- Electrical contact in the end wall of an AA cell holder. It touches a cell's positive pip, or holds a contact spring, or both jobs meet in it.
- Datum: the wall's inner face, on the hole's axis.
- Wall: 3.2 hole, 1.4 thick there, with a recess 9 in diameter and 0.4 deep outside. At some places a 0.3 solder tag with a 3.2 hole lies on the inner face, and the recess is deeper to match. The tag is soldered to the contact.
- Ramp: above each contact that meets a pip, a ramp on the wall ends 3 from the hole's axis. It lifts the pip to 0.96 from the inner face, or 1.26 where a tag lies.
- Spring: an eye of 0.6 wire with a 4.1 bore as it sits, to be held tight, metal on metal. It is wound 10° tighter than it sits, so that it grips a 4.1 shoulder by itself with at least 8 N.
- Inside the holder it may stand out 1.5 mm at most, because cell and spring need the rest.
- Force from the cell up to 11 N; current up to 1.3 A.
- The plastic wall may creep, and contact must not depend on it.
- Eight per holder: 24,000 a year.

At 24,000 a year, a small round part with a head is made by cold heading, and brass C260 forms and conducts well. Nickel plating protects the contact face.

The spring's eye sits on a 4.1 mm shoulder under a 4.8 mm head. The shoulder is 0.56 mm high and the wire 0.6 mm, so the head pinches the wire against the wall. That pinch fades as the plastic creeps, and contact does not rest on it: the eye is wound tighter than it sits, and grips the shoulder by its own spring. The current passes from metal to metal there, whatever the plastic does. A tag is soldered to the rivet for the same reason.

The ramp brings the pip in 0.2 mm clear of the head's rim, and the head is slightly domed, so that a cell sliding in rides over it and touches near the middle. The head ends 1.1 mm from the face that the rivet sits on, which is 1.4 mm from the wall where a tag lies beneath.

The 3.0 mm shank has a 2.1 mm bore, closed at the head. Its thin end can be rolled over outside to 4.8 mm without splitting the wall. The roll is 0.45 mm thick and lies almost wholly in the recess.

The part in CadQuery (millimetres):

```python
"""Contact rivet. As set: the hollow end is rolled over outside the wall."""

import cadquery as cq

TRAY_WALL = 1.8
RECESS_DEPTH = 0.4
SPRING_WIRE = 0.6
RIVET_D, RIVET_BORE, RIVET_SHOULDER, RIVET_HEAD, RIVET_HEAD_T, RIVET_ROLL, RIVET_ROLL_T = 3, 2.1, 4.1, 4.8, 0.55, 4.8, 0.45
RIVET_GRIP = TRAY_WALL - RECESS_DEPTH
RIVET_NECK = SPRING_WIRE - 0.04  # the head pinches the spring's eye


def rivet_head():
    """Outline of the contact from the shank round to the axis; z = 0 lies on the wall."""
    top = RIVET_NECK + RIVET_HEAD_T
    return [(RIVET_D / 2, 0), (RIVET_SHOULDER / 2 - 0.1, 0), (RIVET_SHOULDER / 2, 0.2), (RIVET_SHOULDER / 2, RIVET_NECK), (RIVET_HEAD / 2, RIVET_NECK),
            (RIVET_HEAD / 2, RIVET_NECK + 0.2), (1.7, top - 0.1), (1, top), (0, top), (0, 0.2), (RIVET_BORE / 2, 0)]


end = -RIVET_GRIP - RIVET_ROLL_T
outline = [*rivet_head(), (RIVET_BORE / 2, end), (RIVET_ROLL / 2, end), (RIVET_ROLL / 2, -RIVET_GRIP), (RIVET_D / 2, -RIVET_GRIP)]
section = cq.Sketch().polygon(outline + outline[:1]).vertices("<Y").fillet(0.35)

result = cq.Workplane("XZ").placeSketch(section).revolve(360, (0, 0, 0), (0, 1, 0))
```
